Please design the clockwise propeller, seen from above, for a four-rotor indoor toy. It goes on a plain 0.8 mm motor shaft that ends 5.5 mm above the fixed motor housing; take the housing's top as zero.

In hover it gives 0.18 N of lift at about 23,000 rpm, and at full throttle half as much again. The motor is rated at 0.9 mN m running and 3 mN m at its peak. Unloaded, it could reach 55,000 rpm.

The neighbouring shafts are 57 mm away and carry rotors of the same sweep. On the outer side, a cage leaves 27 mm from the shaft at a height of 5 mm. Children fly it into furniture, and a customer must be able to pull a damaged one off and push on a new one by hand. Two go on each toy, so we need 200,000 a year.

I use 48 mm of diameter. That leaves about 3 mm to the cage and 9 mm to the next rotor.

Polypropylene bends in a crash where a stiffer plastic would snap. Each blade weighs about 0.1 g, so at 23,000 rpm it pulls on the hub with some 8 N, or 2 to 3 MPa at the root. Injection moulding in a polished, straight-pull tool gives the twisted surfaces directly.

The two blades are 8.8 mm wide at most. Their angle falls from 26° at 6 mm radius to about 10° at the tip, because the tip moves faster through the air. The section is cambered for more lift at a given speed. It thins from 0.8 or 0.9 mm in the middle toward 0.6 mm at the edges, the least that will fill, and the edges are rounded.

The hub has a 0.77 mm bore, 4.3 mm deep. The 0.03 mm of interference holds it on the shaft, without a screw, and lets it be pulled off.

The part in FreeCAD (millimetres):

```python
"""Propeller CW. Here z = 0 is the underside of the hub, 1.2 mm above the top of the motor housing; POD_TOP (that top) and PROP_Z (that underside) are heights above the ground the toy stands on."""

import FreeCAD as App
import Part
from FreeCAD import Vector
from math import cos, radians, sin, tan

WALL = 0.7
DRAFT = 1.0
POD_TOP = 47.0
SHAFT_D = 0.8
SHAFT_OUT = 6.2
SHAFT_GRIP = 0.03
PROP_Z, PROP_HUB_D, PROP_NECK_D, PROP_HUB_H, PROP_BLADE_Z = 48.2, 4.6, 4.0, 6.8, 3.8
PROP_R, BLADE_CAMBER, BLADE_BLANK = 24.0, 1.2, 5.5
BLADE_EDGE, BLADE_ROUND = 0.6, 0.25  # no thinner edge would fill
BLADE_WIDTHS = ((1.0, 3.0), (5.0, 5.6), (10.0, 7.8), (15.0, 8.8), (19.0, 8.4), (22.5, 6.0))  # radius, chord in plan
BLADE_SECTIONS = ((0.0, 28, 0.9), (6.0, 26, 0.9), (12.0, 19, 0.8), (18.0, 13, 0.8), (25.0, 9, 0.8))  # radius, angle, thickness


def lean(height, draft=DRAFT):
    """How far a drafted wall moves over that height."""
    return abs(height) * tan(radians(draft))


def round_axis(feature, count, start=0.0):
    """Copies of a feature, evenly spaced about Z."""
    return [feature.rotated(Vector(0, 0, 0), Vector(0, 0, 1), start + k * 360 / count) for k in range(count)]


def blade_blank(hand):
    """The twisted, cambered sheet of a blade, which thins toward both edges."""
    sections = []
    for r, pitch, thickness in BLADE_SECTIONS:
        rise = hand * BLADE_BLANK * tan(radians(pitch))
        mean = ((-BLADE_BLANK, -rise - BLADE_CAMBER, BLADE_EDGE), (0, 0, thickness), (BLADE_BLANK, rise - BLADE_CAMBER, BLADE_EDGE))
        line = [Vector(r, y, PROP_BLADE_Z + z + t / 2) for y, z, t in mean]
        under = [Vector(r, y, PROP_BLADE_Z + z - t / 2) for y, z, t in mean]
        sections.append(Part.Wire([
            Part.Arc(*line).toShape(),
            Part.LineSegment(line[2], under[2]).toShape(),
            Part.Arc(*under[::-1]).toShape(),
            Part.LineSegment(under[0], line[0]).toShape(),
        ]))
    return Part.makeLoft(sections, True, False, False, 8)


def propeller(hand):
    """hand +1 lifts as it turns anticlockwise, seen from above."""
    points = [Vector(r, w / 2, 0) for r, w in BLADE_WIDTHS]
    points += [Vector(PROP_R, 0, 0)]
    points += [Vector(r, -w / 2, 0) for r, w in BLADE_WIDTHS[::-1]]
    edge = Part.BSplineCurve()
    edge.interpolate(points)
    plan = Part.Face(Part.Wire([edge.toShape(), Part.LineSegment(points[-1], points[0]).toShape()]))
    plan.translate(Vector(0, 0, -2 * PROP_HUB_H))
    blade = plan.extrude(Vector(0, 0, 4 * PROP_HUB_H)).common(blade_blank(hand))
    blade = blade.makeFillet(BLADE_ROUND, [e for e in blade.Edges if e.Length > PROP_R])

    r, neck, waist = PROP_HUB_D / 2, PROP_NECK_D / 2, PROP_BLADE_Z / 2
    bore, depth, lead = (SHAFT_D - SHAFT_GRIP) / 2, POD_TOP - WALL + SHAFT_OUT - PROP_Z, 0.3

    # rounded top corner of the hub, tangent to the drafted wall and the top
    top_round = 1.2
    wall, middle = radians(DRAFT), radians((90 + DRAFT) / 2)
    x = r - lean(PROP_HUB_H - PROP_BLADE_Z) - top_round / tan(middle)
    z = PROP_HUB_H - top_round
    arc = [Vector(x + top_round * cos(a), 0, z + top_round * sin(a)) for a in (wall, middle)]
    arc.append(Vector(x, 0, PROP_HUB_H))

    outside = [Vector(u, 0, v) for u, v in (
        (bore + lead, 0), (neck - lean(waist), 0), (neck, waist - lead), (r - lean(waist), waist), (r, PROP_BLADE_Z))]
    inside = [Vector(u, 0, v) for u, v in (
        (0, PROP_HUB_H), (0, depth), (bore, depth), (bore, lead), (bore + lead, 0))]
    profile = Part.Wire(
        Part.makePolygon(outside + [arc[0]]).Edges
        + [Part.Arc(*arc).toShape()]
        + Part.makePolygon([arc[2]] + inside).Edges
    )
    hub = Part.Face(profile).revolve(Vector(0, 0, 0), Vector(0, 0, 1), 360)
    return hub.fuse(round_axis(blade, 2)).removeSplitter()


result = propeller(-1)
Part.show(result)
```
